A crosspiece is needed at the nose of a small caged quadcopter, to carry the camera.

Take the midpoint between its two end screws as datum, x pointing aft. It lies on two plastic struts, each 5.4 mm wide, whose M2 screws are 73 mm apart at y = ±36.5. A soft camera mount about 29 mm wide hangs from its underside by two M2 screws at x = -0.7, y = ±12. The camera's axis is 15 mm below that underside.

Propeller blades pass 7 mm above the struts, and the screw heads, 2 mm high, need their share of that. The camera weighs 8 g, but a wall can catch its lens and push it back with 25 N. 2,000 a year, with no money for a dedicated tool.

The push decides the section. Each half takes 12.5 N, and from the end screw to the camera pad is 20.5 mm, so the strip bends in its own plane with 256 N mm. A leg 3.8 mm wide and 2 mm thick sees 53 MPa. The low camera also twists it, with about 200 N mm a side and a shear near 55 MPa. Both are small for 7075-T6.

At 2 mm thick, strip and screw heads together take 4 of the 7 mm under the blades.

The middle is a pad 32 x 7.5 mm, which leaves over 2.5 mm of metal before and behind the mount's holes. Round eyes of 6 mm surround the end holes, since the legs alone would leave only 0.8 mm beside them. All four holes are 2.2 mm. The outline is flat, so it is drilled and routed from sheet.

The part in build123d (millimetres):

```python
"""Camera strip. Bridges the two front struts."""

import math
from build123d import *

M2_CLEAR = 2.2
STRUT_AT = 36.5
STRIP_T = 2
CAMERA_STRIP_W, CAMERA_STRIP_BOW, CAMERA_STRIP_EYE = 3.8, 2.6, 6
CAMERA_PAD = (3.7, 32)  # behind its screws, and long
STRIP_BLEND = 1.2
CAMERA_PAD_X = -0.7  # from the strip's end holes
CAMERA_SCREW_Y = 12


def polar(radius, angle):
    return Vector(radius * math.cos(math.radians(angle)), radius * math.sin(math.radians(angle)))


def inside_corners(sketch):
    """Corners at which the material fills more than half of a small circle."""
    face = sketch.faces()[0]
    return [v for v in face.vertices() if sum(face.is_inside(Vector(v) + polar(0.05, a)) for a in range(3, 360, 15)) > 12]


STRIP_ENDS = [(0, STRUT_AT), (0, -STRUT_AT)]
CAMERA_STRIP_HOLES = [*STRIP_ENDS, (CAMERA_PAD_X, CAMERA_SCREW_Y), (CAMERA_PAD_X, -CAMERA_SCREW_Y)]


def camera_strip_outline():
    half, back, end = CAMERA_STRIP_W / 2, CAMERA_PAD_X + CAMERA_PAD[0], CAMERA_PAD[1] / 2
    side = [(-CAMERA_STRIP_BOW - half, end), (-half, STRUT_AT), (half, STRUT_AT), (-CAMERA_STRIP_BOW + half, end), (back, end)]
    with BuildSketch() as outline:
        Polygon(*side[::-1], *[(x, -y) for x, y in side], align=None)
        fillet(outline.vertices().group_by(Axis.X)[-1], 2)
        with Locations(*STRIP_ENDS):
            Circle(CAMERA_STRIP_EYE / 2)
        fillet(inside_corners(outline), STRIP_BLEND)
    return outline.sketch


with BuildPart() as strip:
    extrude(camera_strip_outline(), amount=STRIP_T, dir=(0, 0, 1))
    with Locations(*CAMERA_STRIP_HOLES):
        Hole(M2_CLEAR / 2)

result = strip.part
```
